Forty-eight solar cells, a field of 491 by 335 mm, sit above the thermal blanket on a satellite's deck, and this piece carries them. From the field's centre, four M4 screws stand at 260 mm lengthwise and 150 mm across, on sleeves 6 mm high. Twelve soft silicone pads of the same height, spaced 130 by 125 mm, are bonded to the deck and can be bonded to this piece too. The cells' lead goes down 100 mm lengthwise and 118 mm across from the centre. Antennas and sensors leave 278 mm to either side lengthwise and 180 mm across. In the Sun it may get 100 K hotter than the deck; launch brings 11 g with strong vibration. The yearly need is two.

With pads every 130 mm this need not be a stiff panel. A flat 2 mm sheet of 6061 will do: it weighs 1.0 kg, the cells and their film add 0.2 kg, and the pads share the 130 N of it all at 11 g. A honeycomb panel would be lighter but would cost far more work for two pieces a year.

At 545 by 350 mm the sheet fits between the antennas. It stands 27 mm past the cells at the ends, where the screws go, and 7.5 mm along the sides.

Heat decides the screw holes. Each screw is 300 mm from the centre, and over 100 K the sheet grows 0.7 mm there. So the holes are slots, 6 by 4.5 mm, that point at the centre and let it move 1 mm either way. The pads are soft enough to follow.

A 6 mm hole passes the lead. The outline, slots and hole are laser-cut in one go, and the sheet is then painted.

The part in CadQuery (millimetres):

```python
"""Large deck plate."""

from math import atan2, degrees
import cadquery as cq

CLEAR = {3: 3.4, 4: 4.5, 5: 5.5, 6: 6.6, 8: 9, 10: 11}


def corners(x, y):
    return [(x, y), (-x, y), (-x, -y), (x, -y)]


LEAD_D = 6
DECK_PLATE_T = 2
DECK_PLATES = {"Large": (392, (545, 350), corners(260, 150)), "Small": (835, (352, 296), corners(160, 138))}  # y, size, screws
DECK_SLOT = 6
CELL_WAYS = {"Large": (-100, 510), "Small": (-43, 770)}


def make_deck_plate(name):
    y, size, spots = DECK_PLATES[name]
    lead_x, lead_y = CELL_WAYS[name]
    plate = (
        cq.Workplane("XY")
        .box(*size, DECK_PLATE_T, centered=(True, True, False))
        .edges("|Z")
        .fillet(3)
    )
    for u, v in spots:
        plate = (
            plate.faces(">Z")
            .workplane(origin=(0, 0, 0))
            .pushPoints([(u, v)])
            .slot2D(DECK_SLOT, CLEAR[4], degrees(atan2(v, u)))
            .cutThruAll()
        )
    return (
        plate.faces(">Z")
        .workplane(origin=(0, 0, 0))
        .pushPoints([(lead_x, lead_y - y)])
        .hole(LEAD_D)
    )


result = make_deck_plate("Large")
```
